This part joins a motorized camera head to the clamp of a body-worn sled. We need 300 a year, light and fit for dusty locations.

Datum: x forward from the rear edge, y from the centreline, z up from the underside.
- Sled clamp: dovetail 43 mm wide at the base, 37 mm at the top, 10 mm high, flanks 30° from upright between z = 1.3 and 6.5, sides upright below and above them; at least 125 mm free, ahead of x = 40. A scale helps to repeat its setting.
- The sled may also use 1/4-20 UNC screws from below, at several places along the centre.
- The head's housing, 39 x 79 mm, stands at z = 15.5 from x = 0. It has M4 threads at x = 7.5 and 25, y = ±32, and a locating pocket 22 x 40 mm, corners R4.5, 1.3 mm deep, centred at x = 18.
- Worst load through the housing: 100 N down at x = 152 with 30 N at x = 135.

Rail and foot are one piece of 6061-T6, milled and anodised, so no joint lies between clamp and housing. The rail is 185 mm long and leaves 143 mm of clear dovetail.

Six triangular windows lighten it, with 8.6 mm diagonal ribs between them. Near the first window's tip about 7.3 mm of full-height width remains. The load gives 13.3 N m there; over 7.3 x 10² / 6 = 122 mm³ that is under 110 MPa, against a yield of about 275.

Five 1/4-20 threads run along the centre at 24.5 mm pitch. The foot is 8.5 mm thick, with counterbores for M4 heads from below. A 1 mm high register, 0.05 mm smaller than its pocket all round, locates the housing, so the screws only clamp. A pocket 32 x 32 x 12.5 mm under the foot saves about 34 g and leaves a roof 3 mm thick, 4 mm under the register. Millimetre ticks are engraved on the rail's upright band.

The part in FreeCAD (millimetres):

```python
"""Base plate."""

import math
import FreeCAD as App
import Part
from FreeCAD import Vector

WIDTH = 79
TICK_DEPTH = 0.2
UNC = (6.35, 1.27, 5.1)
CLEAR_M4 = 4.5
CBORE_M4 = 8
RAIL_L, RAIL_T, RAIL_W = 185, 10, 43
RAIL_BAND, RAIL_FLANK = 3.5, 30  # upright band under the top face; the flank's angle from upright
RAIL_RUNOUT = 3  # radius at which band and flank end against the foot
BAND_Z = RAIL_T - RAIL_BAND
TOE_Z = BAND_Z - RAIL_RUNOUT / math.tan(math.radians(RAIL_FLANK))
FOOT_Z, FOOT_TOP = 7, 15.5
BAY_X, BAY_PITCH, BAYS, BAY_L, BAY_W = 63.5, 49, 3, 39, 31
RIB_W, RIB_ANGLE, BAY_R = 8.6, 51, 1.7
RAIL_HOLES = [(BAY_X + k * BAY_PITCH / 2, 0) for k in range(2 * BAYS - 1)]
RAIL_SCALE, RAIL_TICKS = 110, (1.8, 3.2)
REGISTER_L, REGISTER_W, REGISTER_H, REGISTER_R, REGISTER_X = 22, 40, 1, 4.5, 18
REGISTER_PLAY = 0.05
FOOT_SCREWS = [(x, y) for x in (7.5, 25) for y in (-32, 32)]
FOOT_CBORE = 4.3
HOLLOW_X, HOLLOW, HOLLOW_R, HOLLOW_DEPTH = 20, (32, 32), 5.5, 12.5  # lightening pocket under the foot
HOUSING_D = 39


def prism(points, direction):
    """A closed polygon extruded along direction."""
    return Part.Face(Part.makePolygon(points + points[:1])).extrude(direction)


def centred_box(length, width, height, x, z):
    """A box centred on (x, 0), standing on z."""
    return Part.makeBox(length, width, height, Vector(x - length / 2, -width / 2, z))


def rounded(solid, r):
    """The solid with its upright edges rounded."""
    return solid.makeFillet(r, [e for e in solid.Edges if e.BoundBox.ZLength > 0.5])


def engrave(origin, first, last, lengths):
    """Millimetre ticks as 90 degree grooves, every fifth longer. The scale runs along -x from origin, y into the metal, the ticks down."""
    grooves = []
    for k in range(first, last + 1):
        length = lengths[0] if k % 5 else lengths[1]
        profile = [
            origin + Vector(-k, TICK_DEPTH, 0),
            origin + Vector(-k + 2 * TICK_DEPTH, -TICK_DEPTH, 0),
            origin + Vector(-k - 2 * TICK_DEPTH, -TICK_DEPTH, 0),
        ]
        grooves.append(prism(profile, Vector(0, 0, -length)))
    return grooves


def bay_window():
    """One of the two triangular windows of a bay, about the bay's middle."""
    slope, off = math.tan(math.radians(RIB_ANGLE)), RIB_W / 2 / math.cos(math.radians(RIB_ANGLE))
    corners = [
        Vector(-BAY_L / 2, -BAY_W / 2, 0),
        Vector((BAY_W / 2 - off) / slope, -BAY_W / 2, 0),
        Vector(-BAY_L / 2, BAY_L / 2 * slope - off, 0),
    ]
    return rounded(prism(corners, Vector(0, 0, RAIL_T)), BAY_R)


def rail_windows():
    window = bay_window()
    return [
        window.rotated(Vector(0, 0, 0), Vector(0, 0, 1), turn).translated(Vector(BAY_X + k * BAY_PITCH, 0, 0))
        for turn in (0, 180)
        for k in range(BAYS)
    ]


base = Part.makeBox(RAIL_L, RAIL_W, RAIL_T, Vector(0, -RAIL_W / 2, 0))

# dovetail flanks, which run out ahead of the foot
runout_x = HOUSING_D + RAIL_RUNOUT
sides = (-RAIL_W / 2, RAIL_W / 2)
flank = [(0, TOE_Z), (RAIL_RUNOUT, BAND_Z), (RAIL_RUNOUT, RAIL_T), (-RAIL_RUNOUT, RAIL_T), (-RAIL_RUNOUT, BAND_Z)]
base = base.cut([prism([Vector(runout_x, side + y, z) for y, z in flank], Vector(RAIL_L, 0, 0)) for side in sides])
base = base.cut([Part.makeCylinder(RAIL_RUNOUT, RAIL_BAND, Vector(runout_x, y, BAND_Z)) for y in sides])
base = base.cut([Part.makeCone(0, RAIL_RUNOUT, BAND_Z - TOE_Z, Vector(runout_x, y, TOE_Z)) for y in sides])

base = base.cut(rail_windows())
base = base.cut([Part.makeCylinder(UNC[0] / 2, RAIL_T, Vector(x, y, 0)) for x, y in RAIL_HOLES])

# foot, with the register that locates the housing
foot = Part.makeBox(HOUSING_D, WIDTH, FOOT_TOP - FOOT_Z, Vector(0, -WIDTH / 2, FOOT_Z))
base = base.fuse(foot).removeSplitter()
register = centred_box(REGISTER_L - 2 * REGISTER_PLAY, REGISTER_W - 2 * REGISTER_PLAY, REGISTER_H, REGISTER_X, FOOT_TOP)
base = base.fuse(rounded(register, REGISTER_R - REGISTER_PLAY)).removeSplitter()
base = base.cut(rounded(centred_box(*HOLLOW, HOLLOW_DEPTH, HOLLOW_X, 0), HOLLOW_R))
for d, depth in ((CLEAR_M4, FOOT_TOP - FOOT_Z), (CBORE_M4, FOOT_CBORE)):
    base = base.cut([Part.makeCylinder(d / 2, depth, Vector(x, y, FOOT_Z)) for x, y in FOOT_SCREWS])

base = base.cut(engrave(Vector(BAY_X + RAIL_SCALE, RAIL_RUNOUT - RAIL_W / 2, RAIL_T), 0, RAIL_SCALE, RAIL_TICKS))

result = base
Part.show(result)
```
